Shaft that swings a wafer arm's link from a drive far below. Heights from its lower end; angles from +x.

- Feedback gear, bore 8: 0 to 15, set screw at 3, 270°.
- Bearing, bore 8: 15 to 20.
- Clutch hub, bore 8: 20 to 52.5, set screw at 26, 90°. The shaft rests on its top.
- A tube of 14 mm bore surrounds the shaft from 55 to 163.5.
- Sensor flag, 5.9 high: centred at 91, 0°, seated 4 from the axis; M2 screw 0.6 above centre.
- Stop lug, bore 8: stands at 167.5, set screw at 171, 180°.
- Link, clamped on 8 mm: 181.5 to 188.5, set screw at 185, 270°. Bearings of 8 mm bore lie directly below and above, 12.9 between centres; the upper ends at 194.4.

The head's top is at 202. Torque: 1 N·m working, 2 at most. A knock tilts the link with 7.0 N·m. 200 a year.

Twist matters on a shaft this long, because it shows at the end of the link. The gear, hub, lug, link and bearings all need 8 mm, but the tube has room for more. So the middle, from 52.5 to 167.5 mm, is 10 mm. Between hub and link it twists 0.17° at 1 N·m; 8 mm throughout would twist 0.29°. The two shoulders also do work: one rests on the hub, and the lug stands on the other.

It is turned from 303 stainless, 200 mm long, and its 8 mm ends are ground to 7.99 mm to slide into the bearings. Four flats, 0.5 mm deep and 5 mm long, take the set screws. A seat 6 mm high and 1 mm deep, with an M2 thread, keeps the flag square.

The knock is the hardest load. Half of 7.0 N·m bends the shaft on each side of the link. At the flat, taken as 7.5 mm round, that is about 85 MPa.

The part in build123d (millimetres):

```python
"""Swing shaft."""

from build123d import *

LEAD_IN = 0.3
CLOSE_SLIP = 0.01
LEFT = (-1, 0, 0)
PITCH = {2: 0.4, 3: 0.5, 4: 0.7, 5: 0.8, 6: 1, 8: 1.25}
POINT = 0.3  # height of a 118 degree drill point, in diameters
LOWER_Z = 47
SHAFT_D, FLAT = 8, 0.5
SWING_LUG_Z = 29.5
SWING_LUG_H = 7
WORM_Z = -104.5
SHAFT_MIDDLE_D = 10  # of the swing shaft: its shoulders stand on the wheel's hub and carry the lug
WHEEL_W = 6
FRICTION_T = 1
WHEEL_COLLAR = 7
WHEEL_STEM_END = 19
PORT_Z = -47
SWING_GEAR_Z = -132
SWING_HUB_H = 6
SWING_SHAFT_Z, SWING_SHAFT_LONG = SWING_GEAR_Z - SWING_HUB_H, 200
FINGER_SEAT = 4
FINGER_H = 6
FINGER_SCREW = 0.6
FINGER_THREAD = 5.5


def into(points, way):
    """Places for screws, pins or cutters that go in along way."""
    return [Location(Plane(point, z_dir=-Vector(way))) for point in points]


def round_body(profile):
    """A solid of revolution from (diameter, z) along its outside."""
    rim = [(d / 2, 0, z) for d, z in profile if d]
    return Solid.revolve(Face(Wire.make_polygon([(0, 0, profile[0][1]), *rim, (0, 0, profile[-1][1])])), 360, Axis.Z)


def hole(points, way, *profile):
    """Round holes, from (diameter, depth) along their wall."""
    with Locations(*into(points, way)):
        add(round_body([(d, -depth) for d, depth in profile]), mode=Mode.SUBTRACT)


def tap(points, way, d, depth, blind=True):
    core, drilled = d - PITCH[d], depth + 3 * PITCH[d]
    hole(points, way, (d, 0), (d, depth), *([(core, depth), (core, drilled), (0, drilled + POINT * core)] if blind else []))


def slab(x0, x1, y0, y1, z0, z1, mode=Mode.ADD):
    with Locations((x0, y0, z0)):
        Box(x1 - x0, y1 - y0, z1 - z0, align=Align.MIN, mode=mode)


def stepped(steps, bore=0):
    """The half section of a turned piece, from (diameter, from, to) along z. Ends and the bore's mouths are chamfered."""
    points = []
    for k, (d, z0, z1) in enumerate(steps):
        low, high = (k == 0, k == len(steps) - 1)
        points += [(d / 2 - LEAD_IN, z0), (d / 2, z0 + LEAD_IN)] if low else [(d / 2, z0)]
        points += [(d / 2, z1 - LEAD_IN), (d / 2 - LEAD_IN, z1)] if high else [(d / 2, z1)]
    z0, z1, r = steps[0][1], steps[-1][2], bore / 2
    points += [(r + LEAD_IN, z1), (r, z1 - LEAD_IN), (r, z0 + LEAD_IN), (r + LEAD_IN, z0)] if bore else [(0, z1), (0, z0)]
    return Face(Wire.make_polygon([(x, 0, z) for x, z in points]))


WHEEL_SEAT = -WHEEL_W / 2 - FRICTION_T
WHEEL_SCREW = WHEEL_SEAT - WHEEL_COLLAR / 2
SHOULDERS = [z - SWING_SHAFT_Z for z in (WORM_Z + WHEEL_STEM_END, SWING_LUG_Z)]
SWING_SHAFT_STEPS = [(SHAFT_D - CLOSE_SLIP, 0, SHOULDERS[0]), (SHAFT_MIDDLE_D, *SHOULDERS), (SHAFT_D - CLOSE_SLIP, SHOULDERS[1], SWING_SHAFT_LONG)]
SWING_FLATS = [(z - SWING_SHAFT_Z, facing) for z, facing in ((SWING_GEAR_Z - SWING_HUB_H / 2, 270), (WORM_Z + WHEEL_SCREW, 90), (SWING_LUG_Z + SWING_LUG_H / 2, 180), (LOWER_Z, 270))]
SHAFT_FLAT_L = 5
SEAT_Z = PORT_Z - SWING_SHAFT_Z  # of the flag, along the shaft

with BuildPart() as shaft:
    revolve(stepped(SWING_SHAFT_STEPS), Axis.Z)
    for z, facing in SWING_FLATS:  # for the set screws of gear, wheel hub, lug and link
        with Locations(Rot(0, 0, facing)):
            slab(SHAFT_D / 2 - FLAT, SHAFT_D, -SHAFT_D / 2, SHAFT_D / 2, z - SHAFT_FLAT_L / 2, z + SHAFT_FLAT_L / 2, Mode.SUBTRACT)
    slab(FINGER_SEAT, SHAFT_D, -SHAFT_D, SHAFT_D, SEAT_Z - FINGER_H / 2, SEAT_Z + FINGER_H / 2, Mode.SUBTRACT)  # seat of the flag
    tap([(FINGER_SEAT, 0, SEAT_Z + FINGER_SCREW)], LEFT, 2, FINGER_THREAD)

result = shaft.part
```
